A small gearmotor rolls the camera head, and we need the pinion on its shaft, 200 a year. It runs in grease, sealed from water, at 25 rpm at most.

It drives a steel gear of module 0.5 with 49 teeth, 5 mm wide, whose axis is 16.1 mm away. The head should turn at about 45°/s. Take the gear's face away from the motor as zero, plus toward the motor. The motor's face is at 7.5. Its 3 mm shaft, with a flat 0.5 deep, reaches to -2.5. A polymer bush with a 5 mm bore lies from -5 to -1 to steady the free end. Round the teeth there is a pocket of 10.4 mm.

When the head is knocked, a clutch lets go at 2.2 N m on the large gear, so the pinion sees up to 0.67 N m.

The centre distance gives the teeth: 16 mm, with 0.1 of play, is (49 + 15) × 0.25, so 15 teeth. The head then turns at 25 × 15 / 49 = 7.7 rpm, or 46°/s. Over its tips the pinion is 8.5 mm and clears the pocket.

At the clutch's limit a tooth takes 0.67 / 0.00375 = 180 N. On a 5 mm face that is 180 / (5 × 0.5 × 0.29) = 250 MPa, too close to yield for common brass. I use 42CrMo4.

The motor's thin shaft shouldn't carry that side load alone, so the pinion has its own journal, 4.96 mm, from -4.8 to 0, running in the bush. Journal and teeth are one piece, turned together and then hobbed.

A D-shaped bore of 3.04 mm goes right through. Its flat carries the torque, and the play leaves room for retaining compound. The wall is 1.6 mm under the teeth and just under 1 mm at the journal.

The model, in FreeCAD:

```python
"""Roll pinion."""

import FreeCAD as App
import Part
from FreeCAD import Vector
import math

BEARINGS = {"6802": (15, 24, 5)}
END_PLAY = 0.2
SHAFT_FLAT = 0.5  # depth of the flat on the shafts of the head's motors
BACKLASH = 0.08

HEAD_MOTOR_SHAFT = 3
ROLL_BEARING_X = 31
ROLL_MODULE = 0.5
ROLL_PINION_TEETH = 15
ROLL_GEAR_X = 37
ROLL_GEAR_W = 5
PINION_BUSH = (5, 6, 4)


def polar(r, angle):
    return Vector(r * math.cos(math.radians(angle)), r * math.sin(math.radians(angle)), 0)


def d_bore(d):
    """The hole for a D shaft, with the flat toward +Y and room for retaining compound."""
    r = d / 2 + 0.02
    y = r - SHAFT_FLAT
    x = math.sqrt(r**2 - y**2)
    left, right = Vector(-x, y, 0), Vector(x, y, 0)
    arc = Part.Arc(left, Vector(0, -r, 0), right).toShape()
    return Part.Face(Part.Wire([arc, Part.makeLine(right, left)]))


def half_tooth(module, teeth, backlash, radius):
    """Half the angle that a 20 degree involute tooth takes up at a radius."""
    pitch_r, alpha = module * teeth / 2, math.radians(20)
    at = math.acos(min(1, pitch_r * math.cos(alpha) / radius))
    return math.degrees((math.pi * module / 2 - backlash) / (2 * pitch_r) + math.tan(alpha) - alpha - math.tan(at) + at)


def gear_outline(module, teeth, backlash):
    """Involute teeth, the first on +X."""
    r = module * teeth / 2
    root, tip = r - 1.25 * module, r + module
    start = max(root, r * math.cos(math.radians(20)))
    flank = [(radius, half_tooth(module, teeth, backlash, radius)) for radius in (start, (start + tip) / 2, tip)]
    edges = []
    for k in range(teeth):
        at, then = 360 * k / teeth, 360 * (k + 1) / teeth
        rise, fall = [polar(a, at - b) for a, b in flank], [polar(a, at + b) for a, b in flank[::-1]]
        floor = [polar(root, at + flank[0][1]), polar(root, then - flank[0][1])]
        gap = [fall[-1], *floor, polar(start, then - flank[0][1])] if start > root else floor
        edges += [Part.Arc(*rise).toShape(), Part.makeLine(rise[-1], fall[0]), Part.Arc(*fall).toShape()]
        edges += [Part.makeLine(a, b) for a, b in zip(gap, gap[1:])]
    return Part.Face(Part.Wire(edges))


def tip_diameter(module, teeth):
    return module * (teeth + 2)


GEAR_ROOM_X = ROLL_BEARING_X + BEARINGS["6802"][2]
PINION_TAIL = GEAR_ROOM_X - PINION_BUSH[2] - ROLL_GEAR_X + END_PLAY
EDGE = 0.2

# Teeth, with their tips chamfered at both ends by wide cones whose seams lie in a gap
gear = gear_outline(ROLL_MODULE, ROLL_PINION_TEETH, BACKLASH).extrude(Vector(0, 0, ROLL_GEAR_W))
end_r = tip_diameter(ROLL_MODULE, ROLL_PINION_TEETH) / 2 - EDGE
for r1, r2 in ((end_r, end_r + ROLL_GEAR_W), (end_r + ROLL_GEAR_W, end_r)):
    cone = Part.makeCone(r1, r2, ROLL_GEAR_W)
    cone.rotate(Vector(0, 0, 0), Vector(0, 0, 1), 180 / ROLL_PINION_TEETH)
    gear = gear.common(cone)

# Tail that runs in the bush
tail_r = (PINION_BUSH[0] - 0.04) / 2
tail_end = Part.makeCone(tail_r - EDGE, tail_r, EDGE, Vector(0, 0, PINION_TAIL))
tail = Part.makeCylinder(tail_r, -PINION_TAIL - EDGE, Vector(0, 0, PINION_TAIL + EDGE))
gear = gear.multiFuse([tail, tail_end]).removeSplitter()

bore = d_bore(HEAD_MOTOR_SHAFT).extrude(Vector(0, 0, ROLL_GEAR_W - PINION_TAIL))
bore.translate(Vector(0, 0, PINION_TAIL))
gear = gear.cut(bore).removeSplitter()

result = gear
Part.show(result)
```
